The robot's sheet-steel hood has a channel sunk into its roof, in which a display stands. You design the channel's floor.

Positions are x to the rear from the robot's middle, y to the right, z above ground.
- Side walls: inner faces at y ±298.5. They will be cut to suit your floor.
- Front: the nose's upper edge, at x −1110, z 1125, where rain should run off.
- Rear: the roof's cut edge, at x 600, z 1483.
- Below: cables reach z 1251 between x −358 and +358. Lower ones, up to z 1242, run on back to x 650. A 31.75 mm square tube crosses under the floor at x 290 and carries the 2.6 kg display.
- Through the floor: two rivet nuts, 11 mm, at x 290, y −47 and −107; an M16 cable gland at x 380, y −72.

The hood must look like one painted shell. Twenty a year.

The tube under the display sets the height. With the middle part's underside at 1290 there, the tube's lower face is at 1258, 7 mm above the cables.

From there one sheet can reach both ends with two bends. The middle part runs from x −520 to 540, well past the highest cables at each end. In front it falls at 14.3° to the nose, where rain runs off. Behind, it climbs steeply over 60 mm to the roof's edge.

If the middle part were level, rain would stand on its 1060 mm, round the rivet nuts and the gland. So it falls 1° forward about x 290, from z 1294 at the rear bend to z 1276 at the front one. At x −358, where the highest cables end, it is still 28 mm above them. The tube must lie flat under it, so I ask the tube's designer to turn it 1° forward too; the display then leans by as much.

I use 1.5 mm DC01, which bends and welds well and can be dressed before painting. The tube carries the display, so the sheet needn't be thicker.

The blank is a plain rectangle, 597 mm wide to fit between the walls. Its holes are cut by laser before bending: two of 11.4 mm for the rivet nuts and one of 16.3 mm for the gland. One piece leaves no seam across the channel where water could stand.

CAD program (OpenSCAD, mm):

```openscad
// Channel floor. The floor of the roof's channel.

$fn = 96;

T15 = 1.52;
RIVET_HOLE = 11;
SMALL_GLAND_D = 16;
GLAND_PLAY = 0.3;
ROOF_X = 380;
ROOF_Z = 1490;
ROOF_R = 3600;
NOSE_X = -1110;
CHANNEL_Y = 300;
CHANNEL_Z = 1290;
CHANNEL_MOUTH = 1125;
CHANNEL_X = [-520, 540, 600];
CHANNEL_FALL = 1;  // degrees forward, about the display's tube, where the underside is at CHANNEL_Z
DISPLAY_X = 290;
DISPLAY_Y = -15;
DISPLAY_FEET = [-32, -92];
BEND_R = 2;  // inside radius
BEND_STEPS = 16;
eps = 1;

// The point that lies length along a line at angle from origin, and across to its left.
function polar(origin, length, angle, across = 0) =
    origin + length * [cos(angle), sin(angle)] + across * [-sin(angle), cos(angle)];

function heading(a, b) = atan2(b[1] - a[1], b[0] - a[0]);

function roof_z(x) = ROOF_Z - ROOF_R + sqrt(pow(ROOF_R, 2) - pow(x - ROOF_X, 2));

function floor_z(x) = CHANNEL_Z + (x - DISPLAY_X) * tan(CHANNEL_FALL);

// The arc around corner b, at height h above the sheet's underside.
function bend(a, b, c, t, r, h) =
    let (
        way = heading(a, b),
        turn = heading(b, c) - way,
        side = sign(turn),
        under_r = r + (turn > 0 ? t : 0),
        centre = polar(b, -under_r * tan(abs(turn) / 2), way, side * under_r)
    )
    [for (i = [0:BEND_STEPS])
        polar(centre, 0, way + turn * i / BEND_STEPS, h - side * under_r)];

// One face of the sheet, from end to end, at height h above its underside.
function sheet_face(corners, t, r, h) =
    let (n = len(corners))
    [
        polar(corners[0], 0, heading(corners[0], corners[1]), h),
        for (k = [1:n - 2]) each bend(corners[k - 1], corners[k], corners[k + 1], t, r, h),
        polar(corners[n - 1], 0, heading(corners[n - 2], corners[n - 1]), h)
    ];

// A bent sheet whose underside runs through corners [x, z], with its bends along y.
module fold(t, r, corners, width) {
    top = sheet_face(corners, t, r, t);
    rotate([90, 0, 0])
        linear_extrude(width, center = true)
            polygon(concat(
                sheet_face(corners, t, r, 0),
                [for (i = [len(top) - 1:-1:0]) top[i]]
            ));
}

// A hole square to the floor, centred at x, y on its underside.
module floor_hole(d, x, y) {
    translate([x, y, floor_z(x)])
        rotate([0, -CHANNEL_FALL, 0])
            translate([0, 0, -eps])
                cylinder(d = d, h = T15 + 2 * eps);
}

FLOOR_BENDS = [for (i = [0, 1]) [CHANNEL_X[i], floor_z(CHANNEL_X[i])]];  // rain runs forward between them
FLOOR_CORNERS = [
    [NOSE_X, CHANNEL_MOUTH],
    each FLOOR_BENDS,
    [CHANNEL_X[2], roof_z(CHANNEL_X[2]) - 0.15]
];
FLOOR_PORT = [DISPLAY_X + 90, -72];

module channel_floor() {
    difference() {
        fold(T15, BEND_R, FLOOR_CORNERS, 2 * (CHANNEL_Y - T15));
        for (y = DISPLAY_FEET)
            floor_hole(RIVET_HOLE + 0.4, DISPLAY_X, DISPLAY_Y + y);
        floor_hole(SMALL_GLAND_D + GLAND_PLAY, FLOOR_PORT[0], FLOOR_PORT[1]);
    }
}

channel_floor();
```
